Two of the four rotors on a 195 g folding drone turn anticlockwise seen from above, and each has two of these blades. With the blade's pivot as datum and the motor bell's flat top as z = 0, the rotor's axis is 4.7 mm away and the other blade's pivot 9.4 mm. The blade swings freely on a screw with a 2.5 mm shoulder, 3.55 mm long, under a head 3.5 mm across and 1.5 mm high. Folded, it lies along an arm whose hinge is 77 mm from the rotor's axis, and it must end short of that hinge. Each blade lifts 0.24 N in hover at 7,800 rpm, and the rotor reaches 13,000 rpm. Blades hit grass and walls. Make 240,000 a year.

A blade that strikes things should bend before it breaks, so it is moulded in PA6.

It reaches 52 mm from the pivot, for a rotor of 113 mm. Seen from above it is widest, 11.3 mm, between 16 and 21 mm out, and narrows to 4.9 mm at the tip, where speed is highest. The pitch drops from about 32° near the root to 16° at the tip for the same reason. Thickness goes from about 1.4 to 0.7 mm, with edges of 0.6 mm that still fill.

At 13,000 rpm the blade, 0.56 g with its centre 24 mm from the rotor's axis, pulls with about 25 N. Beside the 2.75 mm bore the hub has two walls of 1.4 x 3.3 mm, which see 2.7 MPa.

The hub is 5.6 mm across and 6.1 mm tall. Its 3.3 mm floor under the screw head leaves 0.25 mm of end play, and the head sinks into a 3.8 mm counterbore.

CAD program (CadQuery, mm):

```python
"""Propeller blade CCW."""

import math
import cadquery as cq

FINE_DRAFT = 0.6
RUNNING = 0.25
HUB_D = 5.6
HUB_H = 6.1
HUB_FLOOR = 3.3
SHOULDER_D = 2.5
BLADE = [(1, 1.9, 4.3, -1.9, 1.3, 1.5), (6.1, 3.1, 5.3, -4.1, 0.8, 1.3), (11.2, 4.3, 5.7, -5.7, 0.6, 1.1), (16.3, 4.9, 5.5, -6.4, 0.3, 1.0),
         (21.4, 4.9, 4.9, -6.4, 0, 0.95), (26.5, 4.7, 4.1, -6.1, -0.2, 0.9),
         (31.6, 4.3, 3.3, -5.7, -0.3, 0.85), (36.7, 3.9, 2.5, -5.1, -0.4, 0.8), (41.8, 3.4, 1.8, -4.5, -0.4, 0.75), (46.9, 2.9, 1.3, -3.9, -0.5, 0.7),
         (52, 2.3, 0.9, -2.6, -0.5, 0.7)]
BLADE_EDGE = 0.6
BLADE_CAMBER = 0.05


def slope(angle):
    return math.tan(math.radians(angle))


def blade_line(row, share, lift=0.0):
    """A point (y, z) of a blade section, from the trailing edge (0) to the leading edge (1); lift is -1 on the face and 1 on the back."""
    _, lead_y, lead_z, trail_y, trail_z, thick = row
    belly = 4 * share * (1 - share)
    z = trail_z + (lead_z - trail_z) * share + BLADE_CAMBER * (lead_y - trail_y) * belly
    stretch = math.hypot(1, (lead_z - trail_z) / (lead_y - trail_y))
    return (trail_y + (lead_y - trail_y) * share, z + lift * stretch * (BLADE_EDGE + (thick - BLADE_EDGE) * belly * (0.6 + 0.8 * share)) / 2)


def blade_section(row):
    back, face = ([blade_line(row, k / 4, lift) for k in range(5)] for lift in (1, -1))
    return (
        cq.Workplane("YZ", origin=(row[0], 0, 0))
        .spline(back)
        .lineTo(*face[-1])
        .spline(face[-2::-1], includeCurrent=True)
        .close()
        .val()
    )


def make_blade_ccw():
    hub = (
        cq.Workplane("XZ")
        .polyline([(0, 0), (HUB_D / 2 - 0.05, 0), (HUB_D / 2, 3), (HUB_D / 2 - 0.05, HUB_H), (0, HUB_H)])
        .close()
        .revolve(360, (0, 0), (0, 1))
    )
    blade = cq.Solid.makeLoft([blade_section(row) for row in BLADE])
    bore = cq.Workplane("XY", origin=(0, 0, -1)).circle((SHOULDER_D + RUNNING) / 2).extrude(HUB_H + 1)
    depth = HUB_H + 1 - HUB_FLOOR
    pocket = cq.Solid.makeCone(3.8 / 2, 3.8 / 2 + depth * slope(FINE_DRAFT), depth, cq.Vector(0, 0, HUB_FLOOR))
    return hub.union(cq.Workplane(obj=blade)).cut(bore).cut(cq.Workplane(obj=pocket))


result = make_blade_ccw()
```
